A spinning part throws spray liquid off its rim as fine drops, below a crop-spraying drone. Depths are below the underside of its small motor.

- Spindle: 6 mm across down to a shoulder at 4.5 mm, then 4 mm. It has a flat, 1.5 mm from the axis, around 12 mm depth, and an M4 thread from 16 to 23.5 mm.
- Liquid falls from a fixed spout, 5 mm across, centred 8 mm from the axis and ending at 3.3 mm. The part must not touch it.
- Flow is up to 1.15 L/min at 8,000 rpm; dry speed reaches 10,000 rpm. The motor gives 0.025 N m without pause.
- Liquid must spread evenly and leave at many points.
- It comes off for cleaning, and must not slip on the spindle.
- Farm chemicals. 400 a year.

The motor's torque limits the size. Throwing 0.0192 kg/s at 838 rad/s takes 0.0192 x 838 x r², which reaches 0.025 N m at r = 39 mm. I choose 75 mm across, which needs 0.023 N m.

Acetal resists many farm chemicals, is light and turns cleanly. At 10,000 rpm the bore sees about 2 MPa.

The spout ends 1.2 mm above a flat centre, 24 mm across and 2.5 mm below the rim. From there the dish rises to the rim. Thirty-six milled grooves, 0.5 mm deep, share out the liquid, and notches between them leave a tooth at the end of each groove.

The disc thins from 4 mm at the hub to 2.5 mm at the rim. Its 16 mm hub fills the spindle from shoulder to thread, so a nut clamps it. An M3 set screw in the hub's side bears on the flat and stops slip.

CAD program (build123d, mm):

```python
"""Atomiser disc. The origin is on its axis, level with the top of the rim, 2 mm below the motor's underside; Z points up."""

from build123d import *

UP = (Align.CENTER, Align.CENTER, Align.MIN)
CUT = Mode.SUBTRACT
LEAD_IN = 0.3
DISC_D = 75
DISC_RIM = 2.5
DISC_T = 6.5
DISC_HUB = 16
DISC_H = 14
WELL_D, WELL_DEPTH = 24, 2.5  # the liquid lands in a well, and climbs the dish in grooves that end at the teeth
GROOVES, GROOVE_W, GROOVE_DEPTH, NOTCH_D, NOTCH_DEPTH = 36, 1.5, 0.5, 5, 1.7
SPINDLE_D = 4
SET_SCREW_Z = 10


def turned(profile):
    """A solid of revolution about Z from (radius, height) corners."""
    with BuildPart() as part:
        with BuildSketch(Plane.XZ):
            Polygon(*profile, align=None)
        revolve(axis=Axis.Z)
    return part.part


def facing(point, way):
    return Plane(origin=point, z_dir=way).location


def groove_path():
    """Where the centre of a groove's round section starts, at the well's edge, and ends, beyond the rim."""
    rise, above = WELL_DEPTH / ((DISC_D - WELL_D) / 2), GROOVE_W / 2 - GROOVE_DEPTH
    return [Vector(r, 0, above - WELL_DEPTH + rise * (r - WELL_D / 2)) for r in (WELL_D / 2 + GROOVE_W, DISC_D / 2 + GROOVE_W)]


NOTCH_R = (DISC_D + NOTCH_D) / 2 - NOTCH_DEPTH

r, hub, bore = DISC_D / 2, DISC_HUB / 2, SPINDLE_D / 2
start, end = groove_path()
with BuildPart() as groove:
    with BuildSketch(Plane(origin=start, x_dir=end - start, z_dir=(0, 1, 0))):
        SlotCenterPoint(((end - start).length / 2, 0), (0, 0), GROOVE_W)
        split(bisect_by=Plane.XZ)
    revolve(axis=Axis(start, end - start))
with BuildPart() as disc:
    add(turned([(bore, -DISC_H), (hub, -DISC_H), (hub, -DISC_T), (r, -DISC_RIM), (r, 0), (WELL_D / 2, -WELL_DEPTH), (bore + LEAD_IN, -WELL_DEPTH), (bore, -WELL_DEPTH - LEAD_IN)]))
    with PolarLocations(0, GROOVES):
        add(groove.part, mode=CUT)
    with PolarLocations(NOTCH_R, GROOVES, 180 / GROOVES):
        Cylinder(NOTCH_D / 2, 2 * DISC_T, mode=CUT)
    with Locations(facing((0, 0, -SET_SCREW_Z), (1, 0, 0))):
        Cylinder(1.5, DISC_HUB, align=UP, mode=CUT)

result = disc.part
```
